Six well plates of 127.76 x 85.48 mm travel side by side under a row of twelve needles, and this tray holds them and is carried by hand to and from the machine. It rests on a flat carrier of 630 x 150; from the carrier's middle, two coned pins of 5.9 diameter stand 6.5 high at x ±309, y 30, and the needle row, parallel to y and centred on y 0, can reach from x −264 to 294. On top it takes a handle at each end, with M3 threads at x ±310, y ±60, and at x −264 a trough's frame, 80 x 150, with M3 threads 25 and 71 either way from its middle. The plates weigh up to 3 kg, salty buffer gets spilled, and sixty trays are needed a year.

Well positions come straight from the bays, so I mill them in one clamping, from 10 mm 6061, anodised against salt.

Each bay is 86.2 x 128.5 and 4 deep, which gives a plate about 0.7 mm of play. A pitch of 88 leaves walls of 1.8 between bays. It puts the last row of wells at x 291.5, within reach, and leaves the left end free for the trough. Chamfers of 0.5 help the plates in.

Pockets 3 deep under the bays take out weight and leave floors of 3 mm.

One pin enters a 6 mm hole. The other enters a slot 1 mm longer, so an error in the pins' spacing doesn't jam the tray. Both are chamfered below.

Handles and frame are screwed from underneath, with heads sunk 4 mm, so the tray lies flat on the carrier and the top has no screws to clean round.

The part in CadQuery (millimetres):

```python
"""Tray."""

import cadquery as cq

HEAD_X = 27
TRAY_X = 291
TRAY_L = 630
TRAY_W = 150
TRAY_T = 10
BAYS, BAY_PITCH, BAY, BAY_DEPTH = 6, 88, (86.2, 128.5, 2), 4  # for plates to ANSI/SLAS 1-2004, 85.48 x 127.76
TRAY_POCKET, TRAY_POCKET_DEPTH = (70, 112, 8), 3  # under each bay
BAY_XS = [-180 + k * BAY_PITCH for k in range(BAYS)]
HANDLE_X = 310
HANDLE_SPAN = 120
TRAY_PINS = [(u * 309, 30) for u in (-1, 1)]  # off the middle line: turned round, the tray would find them only 60 out of place in y
PIN_SEAT = 6
PIN_SLOT = 1
SEAT_X = HEAD_X - TRAY_X
SEAT_SCREWS = [(u * 25, v * 71) for u in (-1, 1) for v in (-1, 1)]
CLEAR = {3: 3.4, 4: 4.5, 5: 5.5}
LEAD_IN = 0.5


def square(a, b=None):
    """Four points about the origin, a apart in x and b in y."""
    return [(u * a / 2, v * (b or a) / 2) for u in (-1, 1) for v in (-1, 1)]


def about(centres, offsets):
    return [(x + u, y + v) for x, y in centres for u, v in offsets]


def bay_blocks(length, width, radius, z, height):
    """A block with rounded corners at each bay, from z up."""
    return (
        cq.Workplane("XY", origin=(0, 0, z))
        .pushPoints([(x, 0) for x in BAY_XS])
        .rect(length, width)
        .extrude(height)
        .edges("|Z")
        .fillet(radius)
    )


HANDLE_SCREWS = square(2 * HANDLE_X, HANDLE_SPAN)

tray = cq.Workplane("XY").rect(TRAY_L, TRAY_W).extrude(TRAY_T).edges("|Z").fillet(3)

pin_slot = cq.Workplane("XY").pushPoints(TRAY_PINS[:1]).slot2D(PIN_SLOT + PIN_SEAT, PIN_SEAT).extrude(TRAY_T)
pin_hole = cq.Workplane("XY").pushPoints(TRAY_PINS[1:]).circle(PIN_SEAT / 2).extrude(TRAY_T)
tray = tray.cut(pin_slot).cut(pin_hole)
tray = (
    tray.faces("<Z")
    .edges(cq.selectors.BoxSelector((-314, 26, -1), (314, 34, 1), boundingbox=True))
    .chamfer(LEAD_IN)
)

tray = tray.cut(bay_blocks(*BAY, TRAY_T - BAY_DEPTH, BAY_DEPTH))
tray = (
    tray.faces(">Z")
    .edges(cq.selectors.BoxSelector((-224, -65, TRAY_T - 1), (304, 65, TRAY_T + 1), boundingbox=True))
    .chamfer(LEAD_IN)
)
tray = tray.cut(bay_blocks(*TRAY_POCKET, 0, TRAY_POCKET_DEPTH))

tray = (
    tray.faces("<Z")
    .workplane(origin=(0, 0, 0))
    .pushPoints(HANDLE_SCREWS + about([(SEAT_X, 0)], SEAT_SCREWS))
    .cboreHole(CLEAR[3], 6, 4)
)

result = tray
```
